A toothed rod carries a pipetting needle up and down on a robot's head. This part guides it without side play.

Datum: the head's mounting face (y = 0, rearward), the rod's left face (x = 0) and the pinion's axis (z = 0).
- Rod: 10 mm square, front face at y = 0.4, teeth on the right with roots at x = 8.2. Its right rear edge is bevelled 3.2 mm.
- A sprung pad in the head pushes it rearward with 6.5 N at x = 2.6.
- Pinion: 16 mm across, at x = 16.4; its teeth press the rod left with up to 11 N.
- M3 threads in the head at (x, z) -5.5, -17; -5.5, -8; and 33, 0.
- M5 x 0.5 sensor from behind at x = 3.4, z = -15.
- M4 post behind at x = 24, z = 15, seated at y = 15.
- Two upright M3 posts at x = 18 and 33, y = 7.5, seated at z = 21.
- The rod's end stop meets the underside at z = -22.
- Runs dry; 1,200 a year.

A slot that fits all round would either bind or rattle. I let the rod touch two faces only and leave the rest free.

Acetal slides dry on the rod, and the block is milled from plate. The slot's left wall is one bearing face. The other is a 45 degree flank, from x = 6.4 at the floor to x = 8.1, just short of the tooth roots. The pad presses the bevel on this flank, which turns part of the push leftward and seats the rod in both directions. The pinion pushes the same way. Floor and right wall stand 0.4 mm clear.

The block is 15 mm thick, which leaves 4.2 mm behind the slot for the sensor's thread. It is 43 mm high, from the end stop to the upright posts, and that length steadies the rod. An 18 mm hole clears the pinion by 1 mm. Three through holes take the screws to the head.

CAD program (build123d, mm):

```python
"""Lift guide. The rod bears on the slot's left wall and on the flank; floor, right wall and the step behind the teeth stand clear.

Here the head's mounting face lies at y = -5 and the pinion's axis at z = -14; x is as in the brief.
"""

from typing import NamedTuple
from build123d import *

X, Y, Z, ORIGIN = Vector(1, 0, 0), Vector(0, 1, 0), Vector(0, 0, 1), Vector(0, 0, 0)
CUT = Mode.SUBTRACT
Z_MODULE = 0.8
PINION_TEETH = 18
LIFT_X = 5
LIFT_ROD = 10
PINION_Z = -14
HEAD_Y = (-34, -5)
GUIDE_X = (-10, 38)
GUIDE_Z = (-36, 7)
GUIDE_T = 15
LIFT_FLOAT = 0.4
LIFT_BEVEL, FLANK_H = 3.2, 1.7  # the rod's rear edge on the toothed side, and the guide's 45 degree flank that bears on it behind the teeth
PINION_X = LIFT_X + LIFT_ROD / 2 - Z_MODULE + Z_MODULE * PINION_TEETH / 2
LEVEL_AT = (26, -10)
LEVEL_HOLES = [(-8, 12.5), (7, 12.5)]
SENSOR_D = 5
SENSOR_GAP = 0.8


def aim(at, z, x=None):
    """A place whose z axis points that way."""
    return Location(Plane(Vector(at), x_dir=x or (Y if abs(Vector(z).X) > 0.9 else X), z_dir=z))


def size(span):
    return abs(span[1] - span[0])


def block(xs, ys, zs, mode=Mode.ADD, r=0, along=Axis.Z):
    """A box between limits; r rounds its edges along one axis."""
    solid = Solid.make_box(size(xs), size(ys), size(zs), Plane((min(xs), min(ys), min(zs))))
    add(solid.fillet(r, solid.edges().filter_by(along)) if r else solid, mode=mode)


def rounds(points, way, d, length, mode=Mode.ADD):
    """A cylinder from each point, running that way."""
    with Locations(*[aim(p, way) for p in points]):
        Cylinder(d / 2, length, align=(Align.CENTER, Align.CENTER, Align.MIN), mode=mode)


def drill(points, way, d, depth):
    rounds(points, way, d, depth, CUT)


def tapped(points, way, d, depth):
    """A metric thread, with its tap drill three pitches deeper."""
    drill(points, way, d, depth)
    drill(points, way, round(d - PITCH[d], 1), depth + 3 * PITCH[d])


def section_plane(axis, at):
    """The plane across an axis: its points are (y, z), (x, z) or (x, y)."""
    return {"x": Plane.YZ.offset(at), "y": Plane.XZ.offset(-at), "z": Plane.XY.offset(at)}[axis]


def prism(axis, span, corners, mode=Mode.ADD):
    """A polygon of corners (u, v), extruded between two limits."""
    with BuildSketch(section_plane(axis, min(span))) as outline:
        Polygon(*corners, align=None)
    extrude(outline.sketch, size(span), dir={"x": X, "y": Y, "z": Z}[axis], mode=mode)


PITCH = {3: 0.5, 4: 0.7, 5: 0.8, 6: 1, 6.35: 0.907, 8: 1.25, 10: 1.5, 12: 1.75}
CLEARANCE = {3: 3.4, 4: 4.5, 5: 5.5, 6: 6.6, 8: 9}


class Screws(NamedTuple):
    """A set of like screws: where their heads bear, the way that they are driven, and the thickness that they clamp."""

    d: int
    length: float
    grip: float
    way: Vector
    points: list
    head: str = "Button"

    def moved(self, place):
        return self._replace(points=[(place * Pos(p)).position for p in self.points], way=Plane(place * aim(ORIGIN, self.way)).z_dir)


def clear(*sets, sunk=0):
    """Clearance holes for these screws; sunk is the depth of a counterbore."""
    for s in sets:
        drill(s.points, s.way, CLEARANCE[s.d], s.grip)
        if sunk:
            drill(s.points, -s.way, 2 * s.d, sunk)


LEVEL_PLACE = Pos(*LEVEL_AT, GUIDE_Z[1] + 8)
LEVEL_POSTS = [(LEVEL_PLACE * Pos(u, v, -8)).position for u, v in LEVEL_HOLES]
GUIDE_SCREWS = Screws(3, 20, GUIDE_T, -Y, [(x, HEAD_Y[1] + GUIDE_T, z) for x, z in ((-5.5, -31), (-5.5, -22), (33, PINION_Z))], "Cap")
FLAG_AT = Vector(24, HEAD_Y[1] + GUIDE_T, 1)  # seat of the M4 post, which a separate sensor behind the head sees at the head's rear stop
LIFT_BACK_Y = HEAD_Y[1] + LIFT_FLOAT + LIFT_ROD
GUIDE_SLOT_X, GUIDE_FLOOR_Y = (LIFT_X - LIFT_ROD / 2, LIFT_X + LIFT_ROD / 2 + LIFT_FLOAT), LIFT_BACK_Y + LIFT_FLOAT
FLANK_X = LIFT_X + LIFT_ROD / 2 - LIFT_BEVEL - LIFT_FLOAT  # where it leaves the floor
Z_SENSOR_AT = Vector(LIFT_X - LIFT_BEVEL / 2, LIFT_BACK_Y + SENSOR_GAP, -29)

ys, (left, right), step_y = (HEAD_Y[1], HEAD_Y[1] + GUIDE_T), GUIDE_SLOT_X, GUIDE_FLOOR_Y - FLANK_H
with BuildPart() as part:
    block(GUIDE_X, ys, GUIDE_Z, r=2, along=Axis.Y)
    prism("z", GUIDE_Z, [(left, ys[0]), (right, ys[0]), (right, step_y), (FLANK_X + FLANK_H, step_y), (FLANK_X, GUIDE_FLOOR_Y), (left, GUIDE_FLOOR_Y)], CUT)
    drill([(PINION_X, ys[0], PINION_Z)], Y, 18, GUIDE_T)
    clear(GUIDE_SCREWS)
    drill([(Z_SENSOR_AT.X, ys[1], Z_SENSOR_AT.Z)], -Y, SENSOR_D, GUIDE_T - LIFT_ROD)
    tapped(LEVEL_POSTS, -Z, 3, 7)
    tapped([FLAG_AT], -Y, 4, 8)

result = part.part
```
